A camera head of 0.3 kg tilts between two bearings. On its left side the shaft must also let the zoom block's lead pass, together with its flat plug.

Distances along the tilt axis, from the head's middle:
- Head: side face at 30.5, with a round recess of 15.3, 1 deep. Pilot holes for two 2.2 tapping screws, 5 above and 5 below the axis. A slot for the lead, 11 fore and aft by 5.5 high.
- Bearing 6802 (15 × 24 × 5) from 32.5 to 37.5; its inner ring may touch a shoulder up to 17.9 across.
- A 1 mm sensor flag lies outside, from 39.3 to 40.3, under the same screws' heads.
- A slit rubber sleeve for a slot of 11 × 5.5 is pushed into the shaft after the lead, and keeps the metal's edges off it.
- Movement from −33° to +93°. The drive is on the other side.

The shaft goes in from outside, after the head is in place. 80 a year.

The load is half of 0.3 kg, some 1.5 N, so the lead's slot sets the size and strength doesn't matter. A short hollow stub turned from 6061 bar does it, with slot and screw holes milled afterwards.

The journal is 14.97 in diameter. A thin-ringed 6802 shouldn't be pressed on, so it slides on and is held by retaining compound. The stub starts at 29.5, on the floor of the head's recess, which centres it. A 17.6 shoulder rests on the inner ring at 37.5 and stays clear of the outer one. The end face at 39.3 is the flag's seat.

The slot continues the head's, 11 × 5.5. Beside it the two 2.4 screw holes leave about 1 mm of metal to the slot and 1.3 to the outside. That is thin, but the screws only clamp. A small chamfer leads the journal into the bearing.

The part in FreeCAD (millimetres):

```python
"""Trunnion. Hollow, for the zoom block's lead.

z runs outward along the tilt axis from the head's middle; on the level head, x points up.
"""

import FreeCAD as App
import Part
from FreeCAD import Vector

UP = Vector(0, 0, 1)
SIDES = (-1, 1)

CLEAR = {2: 2.4, 2.2: 2.4, 2.9: 3.2, 3: 3.4, 3.5: 4, 4: 4.5, 5: 5.5, 6: 6.6, 8: 9, 10: 11}
SMALL_LEAD_IN = 0.3
JOINT_BEARING = (15, 17.9, 24, 5)
BEARING_LIP = 1
SHOULDER_D = 17.6
BEARING_PLAY = 0.03
SLOT_HALF = 31.5
TRUNNION_X = 29.5
TRUNNION_SEAT = 40.3
TRUNNION_BORE = 5.5
FLAG_T = 1
LEAD_SLOT = (TRUNNION_BORE, 11)
TRUNNION_SCREWS = [Vector(s * 5, 0, TRUNNION_SEAT) for s in SIDES]


def holes(seats, d, depth, above=1):
    return [Part.makeCylinder(d / 2, depth + above, place - UP * depth, UP) for place in seats]


def oblong(width, height, z):
    """An upright slot, rounded at both ends, at height z."""
    r, y = width / 2, (height - width) / 2
    a, b = Vector(r, -y, z), Vector(r, y, z)
    c, d = Vector(-r, y, z), Vector(-r, -y, z)
    edges = [
        Part.LineSegment(a, b).toShape(),
        Part.Arc(b, Vector(0, height / 2, z), c).toShape(),
        Part.LineSegment(c, d).toShape(),
        Part.Arc(d, Vector(0, -height / 2, z), a).toShape(),
    ]
    return Part.Face(Part.Wire(edges))


def turned(profile):
    """Revolves (radius, height) points about z."""
    points = [Vector(r, 0, z) for r, z in profile]
    return Part.Face(Part.makePolygon(points + points[:1])).revolve(Vector(0, 0, 0), UP, 360)


def trunnion_stub():
    """Radius and distance from the head's middle, from the pilot in the head to the shoulder on the bearing."""
    journal, shoulder = (JOINT_BEARING[0] - BEARING_PLAY) / 2, SLOT_HALF + BEARING_LIP + JOINT_BEARING[3]
    return [(0, TRUNNION_X), (journal - SMALL_LEAD_IN, TRUNNION_X), (journal, TRUNNION_X + SMALL_LEAD_IN), (journal, shoulder),
            (SHOULDER_D / 2, shoulder)]


face = TRUNNION_SEAT - FLAG_T
trunnion = turned(trunnion_stub() + [(SHOULDER_D / 2, face), (0, face)])
trunnion = trunnion.cut(oblong(*LEAD_SLOT, TRUNNION_X).extrude(UP * (face - TRUNNION_X)))
trunnion = trunnion.cut(holes(TRUNNION_SCREWS, CLEAR[2.2], TRUNNION_SEAT - TRUNNION_X))

result = trunnion.removeSplitter()
Part.show(result)
```
